This foot joins a drone's 30 mm carbon arm tube to its hinge, 600 a year. Take x outward from the pivot and z from the tube's axis. The tube starts at x = 5, and a sleeve on it at x = 52. The 6 mm pivot pin is at z = −21.5, between cheeks 42 mm apart with 1 mm washers; hub plates lie at z = −30 and 34, and the arm folds down through a notch in the lower one, 41 mm wide and open outward from x = −8. Lift presses the tube up against a bridge at x = 77, and loads the pivot with 630 N. A sprung 6 mm plunger with a 6 degree cone comes from one side at (27, −21.5): it must hold the arm without play when spread, in a hardened bush 10 mm across and 8 long, and catch it again when folded 70 degrees down. There a 16 mm rubber roller at (−7, 19.6) must stop it, even if the arm is let fall (about 4 J). Two 4 mm leads and one of 2 mm enter the tube's inner end.

The foot grips the tube, turns, latches in two places and hits a stop. One milled piece of 6061-T6 keeps all these in line, since pivot and latch holes come from one set-up.

The tube sits 45 mm deep in a slit bore, closed by two M3 screws. A third screw from below, at x = 16, keeps the motor upright. The pivot's 630 N makes 32 N m at the root's outer end, which this long seat passes on.

At 39.8 mm wide, the root leaves 0.2 mm in all beside its washers. The bush's seat lies 0.2 mm below the plunger, so the cone wedges the arm up against the bridge and takes out the play.

Two tails reach back to x = −45 and swing up against the roller 41 mm from the pivot. The folded latch hole is a slot 3 degrees longer than the pin needs, so the blow goes to the rubber. The 20 mm channel between the tails lets the leads in.

CAD program (build123d, mm):

```python
"""Arm root. Clamps the tube. The latch has a bush for the spread arm and a slot for the folded arm; the leads come in between the tails."""

import math
from build123d import *

FOLD = 70
CLEAR = {3: 3.4, 4: 4.5, 5: 5.5, 6: 6.6}  # clearance holes
SLIT, LEAD_IN = 1.5, 0.6  # of every clamp
PIVOT_Z = -21.5
PIVOT_D = 6
CHEEK_IN = 21
TAIL_END = -45
TAIL_TOP = -22
TAIL_STEP = (-32, -13)
ROOT_HALF, ROOT_X, ROOT_LOW, ROOT_SHOULDER, ROOT_ROOF, ROOT_R = 19.9, (2, 50), -29, 10.5, 17, 5.2
ROOT_LUG, ROOT_TOP, ROOT_CHANNEL, ROOT_BORE, ROOT_SCREWS, ROOT_SCREW_Z, ROOT_KEY_X = 7, 28, 10, 26, (15, 39), 23.5, 16
LATCH_X = 27
LATCH_D = 6
LATCH_BUSH, LATCH_OFFSET = (10, 8), 0.2  # the bush lies so much lower than the pin, whose cone wedges the arm up against the bridge
FOLDED_SLOT_DEPTH, OVERRUN = 3.5, 3  # the folded arm's latch hole is so many degrees longer, so that a blow goes to the buffer alone
TUBE_D = 30
TUBE_START = 5
KEY_SEAT = 18
UP = (Align.CENTER, Align.CENTER, Align.MIN)
X, Y, Z = Vector(1, 0, 0), Vector(0, 1, 0), Vector(0, 0, 1)


def both_sides(half):
    """An outline from its half at +y."""
    return [*half, *((x, -y, *r) for x, y, *r in reversed(half) if y)]


def outline(corners, radius=0):
    """A face through corners (x, y) or (x, y, radius)."""
    if sum(a[0] * b[1] - a[1] * b[0] for a, b in zip(corners, [*corners[1:], corners[0]])) < 0:
        corners = corners[::-1]
    points, edges, ends = [Vector(*c[:2]) for c in corners], [], []
    for k, p in enumerate(points):
        r = corners[k][2] if len(corners[k]) > 2 else radius
        a, b = (points[k - 1] - p).normalized(), (points[(k + 1) % len(points)] - p).normalized()
        half = math.acos(a.dot(b)) / 2
        ends.append((p + a * (r / math.tan(half)), p + (a + b).normalized() * (r / math.sin(half) - r), p + b * (r / math.tan(half))))
    for k, (start, middle, end) in enumerate(ends):
        if (start - ends[k - 1][2]).length > 1e-6:
            edges.append(Edge.make_line(ends[k - 1][2], start))
        if (end - start).length > 1e-6:
            edges.append(Edge.make_three_point_arc(start, middle, end))
    return Face(Wire(edges))


def rod(at, way, d, length, mode=Mode.ADD):
    with Locations(Plane(at, z_dir=way)):
        Cylinder(d / 2, length, align=UP, mode=mode)


def hole(at, way, d, depth):
    rod(at, way, d, depth, Mode.SUBTRACT)


def lead_in(at, way, d):
    """The chamfer at the mouth of a bore."""
    with Locations(Plane(at, z_dir=way)):
        Cone(d / 2 + LEAD_IN, d / 2 - LEAD_IN, 2 * LEAD_IN, align=UP, mode=Mode.SUBTRACT)


def slab(x, y, z, mode=Mode.ADD):
    """A box between two values on each axis."""
    with Locations((sum(x) / 2, sum(y) / 2, sum(z) / 2)):
        Box(abs(x[1] - x[0]), abs(y[1] - y[0]), abs(z[1] - z[0]), mode=mode)


LATCH_SEAT = (LATCH_X, -ROOT_HALF, PIVOT_Z - LATCH_OFFSET)


def root_section():
    corners = both_sides([(ROOT_TOP, ROOT_LUG, 1), (ROOT_ROOF, ROOT_LUG, ROOT_R), (ROOT_SHOULDER, ROOT_HALF, 5), (ROOT_LOW, ROOT_HALF, 1), (ROOT_LOW, ROOT_CHANNEL, 1), (-KEY_SEAT, ROOT_CHANNEL, ROOT_R)])
    return Plane.YZ.offset(TAIL_END) * outline([(y, z, r) for z, y, r in corners])


def folded_slot():
    with BuildSketch(Plane.XZ.offset(ROOT_HALF)) as s:
        with Locations(Pos(0, PIVOT_Z) * Rot(0, 0, FOLD + OVERRUN / 2) * Pos(LATCH_X, 0)):
            SlotCenterToCenter(LATCH_X * math.radians(OVERRUN), LATCH_D, rotation=90)
    return s.sketch.face()


slot = folded_slot()
with BuildPart() as p:
    extrude(root_section(), ROOT_X[1] - TAIL_END, dir=X)
    for end, top in ((TAIL_STEP[0], TAIL_TOP), (ROOT_X[0], TAIL_STEP[1])):
        slab((TAIL_END, end), (-CHEEK_IN, CHEEK_IN), (top, ROOT_TOP), Mode.SUBTRACT)
    slab((TAIL_END, ROOT_X[0]), (-ROOT_CHANNEL, ROOT_CHANNEL), (ROOT_LOW, 0), Mode.SUBTRACT)
    hole((ROOT_X[0], 0, 0), X, ROOT_BORE, TUBE_START - ROOT_X[0])
    hole((TUBE_START, 0, 0), X, TUBE_D, ROOT_X[1] - TUBE_START)
    lead_in((ROOT_X[1], 0, 0), -X, TUBE_D)
    lead_in((ROOT_X[0], 0, 0), X, ROOT_BORE)
    extrude(slot, FOLDED_SLOT_DEPTH, dir=Y, mode=Mode.SUBTRACT)
    hole((0, -ROOT_HALF, PIVOT_Z), Y, PIVOT_D, 2 * ROOT_HALF)
    hole(LATCH_SEAT, Y, LATCH_BUSH[0], 2 * ROOT_HALF)
    lead_in(LATCH_SEAT, Y, LATCH_BUSH[0])
    for x in ROOT_SCREWS:
        hole((x, -ROOT_LUG, ROOT_SCREW_Z), Y, CLEAR[3], ROOT_LUG)
        hole((x, 0, ROOT_SCREW_Z), Y, 3, ROOT_LUG)
    slab(ROOT_X, (-SLIT / 2, SLIT / 2), (0, ROOT_TOP), Mode.SUBTRACT)
    hole((ROOT_KEY_X, 0, 0), -Z, 3, KEY_SEAT)

result = p.part
```
